The upper front of a toy robot's battery box covers the switch and its wiring for good; a removable lid covers the cells below.

Datum: x from the box's middle, y up from its lower end, z forward from its mounting face.
- Tray: ABS, 34.4 mm wide, ends at y = 74.4, seam at z = 10.1. A lip inside it stands 2 mm above the seam, out to x = ±15.78, and is cut away down to the seam for the leads, 2.7 mm wide at x = −9.
- Lid: ends at y = 58, front at z = 18.9, front edges rounded to 6.5 mm. Its tongue, 5 mm wide with its top at z = 16.75, carries a 0.7 mm catch that must hook behind this part at y = 59.1.
- Switch: 16 × 7 mm, centred at y = 64.9, front at z = 17.6. Its back stands on two posts in the tray, at z = 10.6. Knob 4.4 × 4 mm, moving 3 mm each way in x, tip at z = 23.
- Two terminals at x = ±7.6, from y = 58.5 up, top out at z = 15.35 and must not rise.
- Two 1.2 mm leads leave at the top, x = −9.
- Finger force 3 N. 50,000 a year.

This is a shell that carries on the lid's outline, so I start 0.2 mm above the lid and use the same width, front and 6.5 mm edges. Walls are 1.3 mm, which puts the inside of the front at 17.6 mm, right on the switch. The shell slips over the tray's lip with 0.12 mm a side.

The inner features do the work of separate parts. A fence 2.5 mm deep surrounds the switch's ends and takes the finger's sideways push; the tray's two posts take an inward one. Two ribs stop 0.05 mm above the terminals and keep them down. A bead 7 mm wide and 0.8 mm deep in the middle of the lower edge catches the lid's tongue.

The window is 11.4 × 5.4 mm, so the knob clears it by 0.5 mm at each end of its travel. A notch 1.3 mm high at the seam lets the leads out side by side. Everything faces the seam, so ABS moulds it without slides, and ABS also cements well to a tray of the same plastic.

The model, in FreeCAD:

```python
"""Switch cap."""

import math

import FreeCAD as App
import Part
from FreeCAD import Vector

DRAFT = 1
LEAD_D = 1.2
BOX_W, BOX_L, BOX_DEPTH, BOX_R, BOX_WALL = 34.4, 74.4, 17.6, 6.5, 1.3
BOX_EDGE_R = 0.8
PAD_H = 1.3
SEAM = PAD_H + BOX_DEPTH / 2
FRONT = PAD_H + BOX_DEPTH
FLOOR = PAD_H + BOX_WALL
LID_L = 58
LID_GAP = 0.2
CELL_L = 50.3
CELL_X = 7.6
CELL_Z = FLOOR + 7.3
CONTACT_T = 0.3
DIMPLE_H = 0.4
SPRING_L = 4
WALL_TOP = 14.9
BAY_START = 3.2
BAY_END = BAY_START + 2 * CONTACT_T + DIMPLE_H + CELL_L + SPRING_L
TONGUE_W = 5
BEAD_DROP = 0.8
BEAD_DRAFT = 10
CAP_BEAD_L = 1
SWITCH_Y, WINDOW_W, WINDOW_H = 64.9, 11.4, 5.4
SWITCH_L = 16
SWITCH_W = 7
NOTCH_X, NOTCH_W, NOTCH_H = -9, 3, LEAD_D + 0.1
INSIDE = BOX_W / 2 - BOX_WALL
CEILING = FRONT - BOX_WALL
CLIP_TOP = WALL_TOP - CELL_Z + 0.15


def block(x0, x1, y0, y1, z0, z1, draft=DRAFT):
    """A moulded block that has its full size at z0 and narrows toward z1."""
    x0, x1 = sorted((x0, x1))
    inset = abs(z1 - z0) * math.tan(math.radians(draft))
    wires = []
    for z, d in ((z0, 0), (z1, inset)):
        wires.append(Part.makePolygon([
            Vector(x0 + d, y0 + d, z),
            Vector(x1 - d, y0 + d, z),
            Vector(x1 - d, y1 - d, z),
            Vector(x0 + d, y1 - d, z),
            Vector(x0 + d, y0 + d, z),
        ]))
    return Part.makeLoft(wires, True, True)


def half_shell(half_width, y0, y1, z1, radius, soft_ends=(), end_radius=BOX_EDGE_R, z0=SEAM, draft=DRAFT):
    """Half of the box's rounded section, from z0 to z1; soft_ends: -1 rounds the lower end's edge, 1 the upper's."""
    part = block(-half_width, half_width, y0, y1, z0, z1, draft)
    part = part.makeFillet(radius, [
        e for e in part.Edges
        if abs(e.CenterOfMass.z - z1) < 0.01 and abs(e.CenterOfMass.x) > 1
    ])
    for way in soft_ends:
        end = max(part.Faces, key=lambda f: way * f.CenterOfMass.y)
        part = part.makeFillet(end_radius, [e for e in end.Edges if abs(e.CenterOfMass.z - z0) > 0.01])
    return part


start, x, y = LID_L + LID_GAP, SWITCH_L / 2 + 0.1, SWITCH_W / 2 + 0.1
part = half_shell(BOX_W / 2, start, BOX_L, FRONT, BOX_R, (1,))
part = part.cut(half_shell(INSIDE, start - 1, BOX_L - BOX_WALL, CEILING, BOX_R - BOX_WALL, (1,), 0.35))
part = part.fuse(block(-TONGUE_W / 2 - 1, TONGUE_W / 2 + 1, start, start + CAP_BEAD_L, CEILING, CEILING - BEAD_DROP, BEAD_DRAFT))
for side in (-1, 1):  # fence round the ends of the switch
    part = part.fuse(block(side * (x - 2), side * (x + 1.2), SWITCH_Y - y - 1.2, SWITCH_Y + y + 1.2, CEILING, CEILING - 2.5))
    part = part.fuse(block(side * CELL_X - 0.5, side * CELL_X + 0.5, BAY_END, SWITCH_Y - y - 1, CEILING, CELL_Z + CLIP_TOP + CONTACT_T + 0.05))  # keeps a terminal down
part = part.removeSplitter()
part = part.cut(block(-x, x, SWITCH_Y - y, SWITCH_Y + y, CEILING, CEILING - 3, -DRAFT)).removeSplitter()

window = Part.makeBox(WINDOW_W, WINDOW_H, BOX_WALL, Vector(-WINDOW_W / 2, SWITCH_Y - WINDOW_H / 2, CEILING))
window = window.makeFillet(0.7, [e for e in window.Edges if abs(e.CenterOfMass.z - CEILING - BOX_WALL / 2) < 0.01])
part = part.cut(window)
part = part.cut(block(NOTCH_X - NOTCH_W / 2, NOTCH_X + NOTCH_W / 2, BOX_L - 2, BOX_L + 1, SEAM, SEAM + NOTCH_H, 3))

result = part.removeSplitter()
Part.show(result)
```
